A robot's deck has a sunken pocket for its stop button and supply socket; you design the pocket. Datum: its centre, on top of the deck's lower plate. The upper plate's underside is 21.7 mm up and its top 24 mm. The opening there is 222 mm across the robot and 66 mm fore and aft, with round ends.

Button and socket both have 16 mm threads. They sit 78 mm either side of the centre, the socket on the robot's left, and hang down into hollow posts under the lower plate. The button rises 21 mm from its seat, takes 20 N, and should end about level with the deck. A 5.4 mm pin comes up from below, 90.5 mm to the socket's side and 11.5 mm forward.

M3 standoffs, 4.2 mm across and 3.7 mm tall, stand 35 mm either side, and the lower plate has a 6 mm hole at the centre. Foam rings 3 mm thick and 46 mm across lie on the lower plate, round the 23 mm openings over the posts; the socket's ring also closes tightly round the pin. They should be squeezed by a third, so that a spilled drink stays in the pocket. One per robot, 800 a year.

The pocket must hold liquid, so floor and wall are one piece without seams. It also needs feet, holes and a neat visible inside, which injection-moulded ABS gives in one shot; a thermoformed tray would need its feet added.

Two 9 mm feet, 2 mm high, stand round the standoffs. They set the floor 2 mm above the plate, which squeezes the 3 mm foam by a third however hard the screws are pulled. The floor is 2 mm thick, so the button's seat is 4 mm up and its head ends 1 mm above the deck.

The wall is 2 mm thick with 1° of draft, and meets the deck's opening at the top. It stops 0.3 mm below the upper plate, so the deck does not rest on it. Floor corners are rounded 1 mm inside and 3 mm outside, which keeps the thickness even.

The sprue's 4 mm stub is under the middle of the floor, out of sight.

The part in CadQuery (millimetres):

```python
"""Recess tray. The origin is on top of the lower plate, 130 mm forward of the pocket's centre; x points to the socket's side, y to the rear and z up."""

import math
import cadquery as cq

PLATE = 2.28
STANDOFF = {2.5: 4.2, 3: 4.2, 4: 7.1}  # self-clinching standoffs: barrel
DECK_Z = 320
SPACER_L = 24
DECK_UNDER = DECK_Z - PLATE
LOWER_Z = DECK_UNDER - SPACER_L
LOWER_TOP = LOWER_Z + PLATE
DECK_ROOM, DECK_PLAY = DECK_UNDER - LOWER_TOP, 0.3  # the tray stands this much short of the upper plate
RING_H = DECK_ROOM - DECK_PLAY
PIN_D = 5.4
LONG_PIN = (90.5, 118.5)
RECESS_X, RECESS_Y, RECESS_R, TRAY_WALL = 78, 130, 33, 2
GASKET_GAP = 2
TRAY_SCREWS = [(s * 35, RECESS_Y) for s in (1, -1)]
TRAY_FOOT = 9
TRAY_GATE = 4
TRAY_CORNER = TRAY_WALL / 2
SIDE_POST, REAR_POST = (120, 10), (RECESS_X, RECESS_Y)
POSTS = [(s * x, y) for x, y in (SIDE_POST, REAR_POST) for s in (1, -1)]
STOP_D = 16
SOCKET_THREAD = 16


def tray_plan(z, r):
    return cq.Workplane("XY", origin=(0, RECESS_Y, z)).slot2D(2 * RECESS_X + 2 * r, 2 * r)


height = RING_H - GASKET_GAP
lean = height * math.tan(math.radians(1))
tray = (
    tray_plan(GASKET_GAP, RECESS_R + TRAY_WALL - lean)
    .extrude(height, taper=-1)
    .faces("<Z")
    .edges()
    .fillet(TRAY_CORNER + TRAY_WALL)
    .cut(tray_plan(RING_H, RECESS_R).extrude(TRAY_WALL - height, taper=1))
)
tray = tray.faces("|Z").faces(">Z[1]").edges().fillet(TRAY_CORNER)

# feet that set the gaskets' squeeze
tray = tray.union(cq.Workplane("XY").pushPoints(TRAY_SCREWS).circle(TRAY_FOOT / 2).extrude(GASKET_GAP))
# the stub of the sprue stands over a hole in the lower deck
tray = tray.union(cq.Workplane("XY").center(0, RECESS_Y).circle(TRAY_GATE / 2).extrude(GASKET_GAP))

for d, places in (
    (STOP_D + 0.2, [POSTS[3]]),
    (SOCKET_THREAD + 0.2, [POSTS[2]]),
    (STANDOFF[3] + 0.4, TRAY_SCREWS),
    (PIN_D + 1, [LONG_PIN]),
):
    tray = tray.cut(cq.Workplane("XY").pushPoints(places).circle(d / 2).extrude(RING_H))

result = tray
```
